A fisheye camera rides on the forearm of a rescue robot and looks along it. Design what holds it up.

Datum: the elbow axis for distances along the arm, the forearm tube's top face for heights.
- Tube: 20 mm wide and flat on top. Two M3 screws enter it on its centre line at 44 and 54 mm; it begins at 36 mm.
- Camera: 32 mm square, 60 g, with its back at 68 mm and its centre 43 mm high. It has two M3 threads in its back, 9 mm to each side of its centre.
- The camera's screws must be reached from behind.
- Load: a push of 100 N at the camera's centre, forwards or backwards, when the arm meets rubble.
- Quantity: two a year.

A foot on the tube and an upright behind the camera make an L, so one strip of sheet with one bend is enough. It is laser-cut from 5052, which bends without cracking at an inside radius of 3 mm. The holes are drilled after bending, so the bend's tolerance doesn't move the camera.

The strip is 3 mm thick and 28 mm wide. A backward push bends the foot most at its front screw hole: 100 N x 41.5 mm / 37 mm³ = 112 MPa, about 60% of what the sheet bears before it stays bent.

The foot begins at 38 mm, 2 mm clear of the tube's end, and has room for both screw heads before the bend. The upright is 55 mm high and ends 4 mm below the camera's top edge. Its back is open to a driver.

The part in build123d (millimetres):

```python
"""Arm camera bracket.

The origin lies on the elbow axis, in the tube's middle plane. X runs along the arm and Y up; the tube's top face is at y = 30.
"""

from build123d import *

CLEARANCE = {2.5: 2.9, 3: 3.4, 4: 4.5, 5: 5.5, 6: 6.6}
X = Vector(1, 0, 0)
Y = Vector(0, 1, 0)
DOWN = (Align.CENTER, Align.CENTER, Align.MAX)
PANEL_T = 3
SHEET_R = 2
CAMERA_SCREWS = (-9, 9)
BAR = 20
BAR_Y = 20
BAR_FROM = 36
ARM_CAMERA_AT, ARM_CAMERA_FOOT = (68, 73), (44, 54)


def facing(point, way):
    return Plane(origin=point, z_dir=way).location


def holes(points, way, d, depth):
    """Holes into the face whose outward normal is way."""
    with Locations(*[facing(point, way) for point in points]):
        Cylinder(d / 2, depth, align=DOWN, mode=Mode.SUBTRACT)


def bent(path, t, width, r=SHEET_R):
    """A strip of sheet along the middle line path, as wide as width along z."""
    with BuildSketch() as section:
        with BuildLine():
            FilletPolyline(*path, radius=r + t / 2)
        trace(line_width=t)
    extrude(section.sketch, amount=width / 2, both=True)


ARM_CAMERA_BRACKET = [(BAR_FROM + 2, BAR_Y + (BAR + PANEL_T) / 2), (ARM_CAMERA_AT[0] - PANEL_T / 2, BAR_Y + (BAR + PANEL_T) / 2), (ARM_CAMERA_AT[0] - PANEL_T / 2, ARM_CAMERA_AT[1] + 12)]

with BuildPart() as bracket:
    bent(ARM_CAMERA_BRACKET, PANEL_T, 28, PANEL_T)
    holes([(x, BAR_Y + BAR / 2, 0) for x in ARM_CAMERA_FOOT], -Y, CLEARANCE[3], PANEL_T)
    holes([(*ARM_CAMERA_AT, z) for z in CAMERA_SCREWS], X, CLEARANCE[3], PANEL_T)

result = bracket.part
```
